We need the reagent bottle that a hand dispensing pump stands on, 8,000 a year. It holds 500 ml of water, ethanol, bleach solution or dilute acid, some of it spoiled by daylight, and users want to see roughly how much is left.

The neck is GL45: 45 x 4 mm right-hand thread, 30 mm bore, with a flat rim on which a 41.6 mm flange seals. Taking the rim as datum, the pump's collar reaches 20 mm down and is 52 mm across. An ordinary GL45 cap must fit too.

The rim has to stand between 153 and 210 mm above the bench, so that flasks pass under the spout and the set fits its shelf. The pump's suction tube reaches anything from 130 to 200 mm below the rim. Flasks beside the bottle leave it a radius of 100 mm.

Amber glass keeps daylight out and stands all the listed liquids. It is blown in a mould, which forms the thread in the same step, and then annealed.

I choose 86 mm outside and a 3 mm wall. The 80 mm bore holds 100 ml in every 20 mm of height, so 500 ml stands about 100 mm deep, just where the shoulder begins. The rim comes out at 171 mm, inside the window, and the floor lies about 165 mm below it, within the suction tube's reach.

Blown glass wants an even wall and round corners, so heel and shoulder have large radii. The middle of the base is raised 2 mm, and the bottle stands on a ring instead of rocking on its centre. A bead round the neck ends just below the collar's foot.

Marks every 50 ml from 100 to 400 ml are sunk 0.2 mm and filled with print; those at whole hundreds are longer.

The model, in build123d:

```python
"""Bottle. Origin on the bench, in the bottle's axis; the rim is at RIM_Z."""

from math import pi
from build123d import *

CUT = Mode.SUBTRACT
RIM_Z = 171
NECK_D = 45
NECK_BORE = 30
THREAD_Z = 158
THREAD_TOP = 170
BOTTLE_R = 43
BOTTLE_WALL = 3
BOTTLE_FLOOR = 6
BOTTLE_OUTSIDE = [(0, 2), (18, 2, 40), (29, 0, 20), (38.8, 0, 9), (BOTTLE_R, 19, 50), (BOTTLE_R, 101, 25), (39.5, 110, 6), (38.2, 115, 10),
                  (21, 140, 14), (21, 147, 1), (23.6, 147.6, 1), (23.6, 149.9, 1), (21, 150.5, 1), (21, THREAD_Z - 1.5),
                  (NECK_D / 2, THREAD_Z), (NECK_D / 2, THREAD_TOP), (21.5, RIM_Z)]
BOTTLE_INSIDE = [(0, BOTTLE_FLOOR), (36.3, 4, 7), (BOTTLE_R - BOTTLE_WALL, 19, 45), (BOTTLE_R - BOTTLE_WALL, 100, 22), (35.4, 113.5, 15),
                 (18, 138.5, 15), (NECK_BORE / 2, 152, 20), (NECK_BORE / 2, RIM_Z + 1)]


def spin(*points, start=0, arc=360, mode=Mode.ADD):
    """Revolves an outline of (r, z) about Z; (r, z, R) rounds that corner."""
    with BuildSketch(Plane.XZ.rotated((0, 0, start))) as outline:
        Polygon(*[p[:2] for p in points], align=None)
        for p in points:
            if len(p) == 3:
                fillet(outline.vertices().sort_by_distance(p[:2])[0], p[2])
    return revolve(outline.sketch, Axis.Z, arc, mode=mode)


def ring(r0, r1, z0, z1, **how):
    return spin((r0, z0), (r1, z0), (r1, z1), (r0, z1), **how)


with BuildPart() as bottle:
    spin(*BOTTLE_OUTSIDE, (0, RIM_Z))
    spin(*BOTTLE_INSIDE, (0, RIM_Z + 1), mode=CUT)
    marks = {ml: BOTTLE_FLOOR + ml * 1000 / (pi * (BOTTLE_R - BOTTLE_WALL) ** 2) for ml in range(100, 401, 50)}
    for ml, z in marks.items():
        ring(BOTTLE_R - 0.2, BOTTLE_R + 1, z - 0.4, z + 0.4, start=-38, arc=14 if ml % 100 else 23, mode=CUT)
    ring(BOTTLE_R - 0.2, BOTTLE_R + 1, marks[100] - 0.4, marks[400] + 0.4, start=-39, arc=1, mode=CUT)

result = bottle.part
```
